Design the vial carrier of a sampler, 600 a year. It sits on a hub's 62 mm face with a 20 mm pilot, a 3 mm pin at 27 mm radius and 30°, and four M3 threads at 26.5 mm radius, from -17.6° every 90°. Their screws come down through a cap, 76 mm wide at its foot, that stands on the carrier. Angles run counter-clockwise from the radial line where a syringe carrier passes down through the edge; it reaches in to 51.6 mm radius, 17.8 mm to the counter-clockwise side and 11.7 mm to the other. On a 61.2 mm radius stand 19 vials of 11.6 x 32 mm, at 27.2° and every 13.3°, and four of 14.7 x 45 mm, at 287.3° and every 16.5°. A needle presses on them with 25 N. Vials pass under a nose 30.5 mm above this face. A drip dish lies 33.5 mm below it, with its wall at 72.8 mm radius. Its middle rises 10 mm from that floor, out to 46.5 mm radius, and a curb round its own opening for the syringe carrier rises 1.2 mm. Solvent drips are normal.

Twenty-three pockets in one piece call for a moulding, and solvent calls for polypropylene, with 30% of glass for stiffness.

The small pockets are 12.1 mm wide at the bottom, 0.5 mm more than the vial, and 26 mm deep, so 6 mm of glass stands out for the fingers. The large ones are 15.3 mm wide and 33 mm deep. They sink 7 mm lower, which brings the tall vials well under the 30.5 mm limit.

Neighbouring small vials stand only 14.2 mm apart, so their pockets share walls of 1.6 to 2.1 mm. The underside is cored round them to keep most of the piece near 2 mm thick. Outside the small pockets, though, the skirt is 3.2 mm thick, and 4.3 mm beside the round cores; the 8.5 mm high lip is up to 6 mm, and so heavy a ring can sink or hold voids. Before the mould is cut, the lip's underside must rise by 6 mm, which leaves a lip 2.5 mm high, and the round cores must widen along the skirt until 2 mm of wall is left to each small pocket. The 3.2 mm straight outside the pockets stays, and can still sink a little. A pocket's 2 mm floor bears 3 x 25 / (4 x 3.14 x 4) = 1.5 MPa.

The opening clears the syringe carrier by at least 1.3 mm at its narrow end. A smooth skirt closes the outside and ends 2 mm above the dish's floor, 0.8 mm above its curb; a lip above it gives a grip.

The part in CadQuery (millimetres):

```python
"""Tray. The origin is on its axis, 91.5 mm below the hub's face; z points up, and the brief's 0° line lies 51.6° counter-clockwise from x."""

import math
import cadquery as cq

wall = 2.5
least_draft = 0.5
needle_x, needle_y = 38, 48
pocket_circle_r = math.hypot(needle_x, needle_y)
gap_angle = math.degrees(math.atan2(needle_y, needle_x))
gap_sides, gap_root = (-14, 19.5), 49.5  # the opening that the syringe passes
gap_cores = (-14.9, 19.8)
tray_bottom, lip_bottom, tray_top, lip_r, skirt_r, tray_wall = 60, 88, 96.5, 72.7, 70.6, 2
recess_r, recess_floor, recess_rim = 47.5, 94, (1.6, 0.6)
sample_count, sample_start, sample_pitch, sample_d, sample_floor = 19, 27.2, 13.3, 12.1, 70.5  # 2 mL vial, 11.6 x 32
wash_count, wash_start, wash_pitch, wash_d, wash_floor = 4, 287.3, 16.5, 15.3, 63.5  # 4 mL vial, 14.7 x 45
sample_angles = [sample_start + k * sample_pitch for k in range(sample_count)]
wash_angles = [wash_start + k * wash_pitch for k in range(wash_count)]
cap_screw_r = 26.5
cap_screw_angle = 34
hub_top = 91.5
hub_boss_d = 20
tray_key_r = 27
clearance = {2: 2.4, 2.5: 2.9, 3: 3.4, 4: 4.5}


def slope(degrees):
    return math.tan(math.radians(degrees))


def polar(r, degrees):
    return r * math.cos(math.radians(degrees)), r * math.sin(math.radians(degrees))


def ring_of(r, count, start=0):
    return [polar(r, start + 360 * k / count) for k in range(count)]


def level(z, turn=0):
    """A level workplane, facing up, with its x axis turned about z."""
    return cq.Workplane(cq.Plane(origin=(0, 0, z), xDir=(*polar(1, turn), 0), normal=(0, 0, 1)))


def turned(*corners):
    """A round piece from its half section (radius, z)."""
    return cq.Workplane("XZ").polyline(corners).close().revolve(360, (0, 0, 0), (0, 1, 0))


cap_screws = ring_of(cap_screw_r, 4, cap_screw_angle)
tray_key = polar(tray_key_r, gap_angle + 30)


def syringe_gap(z, grow=0):
    """The opening in the edge of tray and dish that the syringe passes."""
    root, right, left = gap_root - grow, gap_sides[0] - grow, gap_sides[1] + grow
    sketch = (
        cq.Sketch()
        .polygon([(root, right), (90, right), (90, left), (root, left), (root, right)])
        .vertices("<X")
        .fillet(6 + grow)
    )
    return level(z, gap_angle).placeSketch(sketch)


def pocket_places(angles):
    return [polar(pocket_circle_r, gap_angle + a) for a in angles]


def recesses(angles, *section):
    """A round hollow under the tray's top at each pocket, from its section (radius, depth)."""
    hollow = turned((0, 0), *[(r, -depth) for r, depth in section], (0, -section[-1][1])).val()
    return level(tray_top).pushPoints(pocket_places(angles)).eachpoint(lambda loc: hollow.moved(loc), True)


pocket_kinds = ((sample_angles, sample_d, sample_floor), (wash_angles, wash_d, wash_floor))


def pocket_section(d, floor):
    deep = tray_top - floor
    mouth = d / 2 + deep * slope(least_draft)
    return (mouth + 0.4, 0), (mouth, 0.4), (d / 2, deep)


def tray_underside():
    """The room under the tray's top, round the pockets' tubes."""
    roof = tray_top - wall
    room = turned(
        (0, tray_bottom),
        (skirt_r - 2, tray_bottom),
        (skirt_r - 2.1, sample_floor - tray_wall),
        (pocket_circle_r, sample_floor - tray_wall),
        (pocket_circle_r - 0.5, roof),
        (recess_r + 2, roof),
        (recess_r + 2, hub_top),
        (0, hub_top),
    )
    for some, d, floor in pocket_kinds:
        room = room.cut(recesses(some, (d / 2 + 1.95, 0), (d / 2 + 1.6, tray_top - floor + tray_wall)))
    room = room.cut(syringe_gap(tray_top, tray_wall + 0.3).extrude(tray_bottom - tray_top, taper=least_draft))
    between = [(a + b) / 2 for some, _, _ in pocket_kinds for a, b in zip(some, some[1:])] + list(gap_cores)
    room = room.union(
        level(tray_bottom)
        .pushPoints([polar(skirt_r - 3.7, gap_angle + a) for a in between])
        .circle(3.2 / 2)
        .extrude(roof - tray_bottom, taper=least_draft)
    )
    # the wider space between the last sample and the first wash vial
    spare = (sample_angles[-1] + wash_angles[0] - math.degrees((wash_d - sample_d) / 2 / pocket_circle_r)) / 2
    right = [(pocket_circle_r - 1.5, -1.9), (pocket_circle_r + 2, -1.9), (skirt_r - 2.4, -6.2)]
    left = [(x, -y) for x, y in reversed(right)]
    core = cq.Sketch().polygon([*right, *left, right[0]]).vertices(">X").fillet(1.6)
    return room.union(
        level(tray_bottom, gap_angle + spare).placeSketch(core).extrude(roof - tray_bottom, taper=least_draft)
    )


rim_r, rim_top = recess_r + recess_rim[0], tray_top + recess_rim[1]
tray = (
    turned(
        (0, tray_bottom),
        (skirt_r - 0.3, tray_bottom),
        (skirt_r, lip_bottom),
        (lip_r, lip_bottom),
        (lip_r - 0.2, tray_top),
        (rim_r, tray_top),
        (rim_r - 0.3, rim_top),
        (recess_r, rim_top),
        (recess_r - 0.3, recess_floor),
        (0, recess_floor),
    )
    .edges(cq.selectors.RadiusNthSelector(-2))  # the lip's top edge
    .fillet(0.8)
    .cut(tray_underside())
)
for angles, d, floor in pocket_kinds:
    tray = tray.cut(recesses(angles, *pocket_section(d, floor)))
tray = tray.cut(syringe_gap(tray_bottom).extrude(tray_top - tray_bottom, taper=least_draft))
# pilot, key and screw holes
for d, points in ((hub_boss_d + 0.2, [(0, 0)]), (3.2, [tray_key]), (clearance[3], cap_screws)):
    tray = tray.cut(level(recess_floor).pushPoints(points).circle(d / 2).extrude(hub_top - recess_floor))

result = tray
```
